Between a leg's swivel bearing and the universal joint above it sits a housing that passes up to 10.7 kN, as light as practical because it moves with the platform; the yearly need is 240. Heights count from the lower face of the bearing, 40 mm outside and 17.5 mm wide: above it a Ø28 locknut 5 mm high turns with the shaft, and the joint's Ø74 flange lies at 22.5 mm, with a Ø40 × 2.5 spigot that is hollow to Ø31 and four tapped M6 holes on 40 × 45 mm. A cover from below clamps the bearing's outer ring and encloses its lower half, held by four M4 screws on a 36 mm square that is turned 45° to the joint's pattern.

Height is scarce, so the housing is a Ø72 × 14 disc that holds only the upper 9 mm of the bearing and leaves the rest to the cover. It is turned from 6061 bar; rim and Ø40 H7 bearing seat are cut in one chucking, then the joint's 3 mm deep seat from the other side.

Between the two seats a 2 mm ledge takes the leg's push from the outer ring. At peak its shear is 10,700 / (π × 40 × 2) = 43 MPa. It also bends, and it is the thinnest loaded section, so it should be proved by a load test. Its Ø30.5 bore lets the locknut turn.

Four Ø6.6 holes take the joint's screws from below, so the joint comes off whole. Four M4 threads for the cover lie between them, with about 3 mm of metal to the bearing seat's mouth.

The part in CadQuery (millimetres):

```python
"""Swivel housing. z = 0 is the bearing's lower face. The leg's push goes from the outer ring into the step."""

import cadquery as cq

CLEARANCE = {3: 3.4, 4: 4.5, 5: 5.5, 6: 6.6}
LEAD_IN = 0.5
PILOT_D = 40
PILOT_SEAT = 3
YOKE_BOLT_PITCH = (40, 45)
SWIVEL_BEARING = (17, 40, 17.5, 23)  # 3203-2RS, double-row angular contact
SWIVEL_STEP = 2
SWIVEL_STEP_D = 30.5
SWIVEL_D, SWIVEL_T = 72, 14
SWIVEL_H = SWIVEL_BEARING[2] + SWIVEL_STEP + PILOT_SEAT
COVER_PITCH = 36
COVER_TURN = 45  # the cover's sides pass the heads of the yoke's screws
SWIVEL_FACE = SWIVEL_H - SWIVEL_T
SWIVEL_OUTSIDE = [(SWIVEL_D - 2, SWIVEL_FACE), (SWIVEL_D, SWIVEL_FACE + 1), (SWIVEL_D, SWIVEL_H - 1), (SWIVEL_D - 2, SWIVEL_H)]
SWIVEL_INSIDE = [
    (PILOT_D + 2 * LEAD_IN, SWIVEL_H),
    (PILOT_D, SWIVEL_H - LEAD_IN),
    (PILOT_D, SWIVEL_H - PILOT_SEAT),
    (SWIVEL_STEP_D, SWIVEL_H - PILOT_SEAT),
    (SWIVEL_STEP_D, SWIVEL_BEARING[2]),
    (SWIVEL_BEARING[1], SWIVEL_BEARING[2]),
    (SWIVEL_BEARING[1], SWIVEL_FACE + LEAD_IN),
    (SWIVEL_BEARING[1] + 2 * LEAD_IN, SWIVEL_FACE),
]

result = (
    cq.Workplane("XZ")
    .polyline([(d / 2, z) for d, z in SWIVEL_OUTSIDE + SWIVEL_INSIDE])
    .close()
    .revolve(360, (0, 0), (0, 1))
    .copyWorkplane(cq.Workplane("XY", origin=(0, 0, SWIVEL_H)))
    .rarray(*YOKE_BOLT_PITCH, 2, 2)
    .hole(CLEARANCE[6])
    .copyWorkplane(cq.Workplane("XY", origin=(0, 0, SWIVEL_H)).transformed(rotate=(0, 0, COVER_TURN)))
    .rarray(COVER_PITCH, COVER_PITCH, 2, 2)
    .hole(4)
)
```
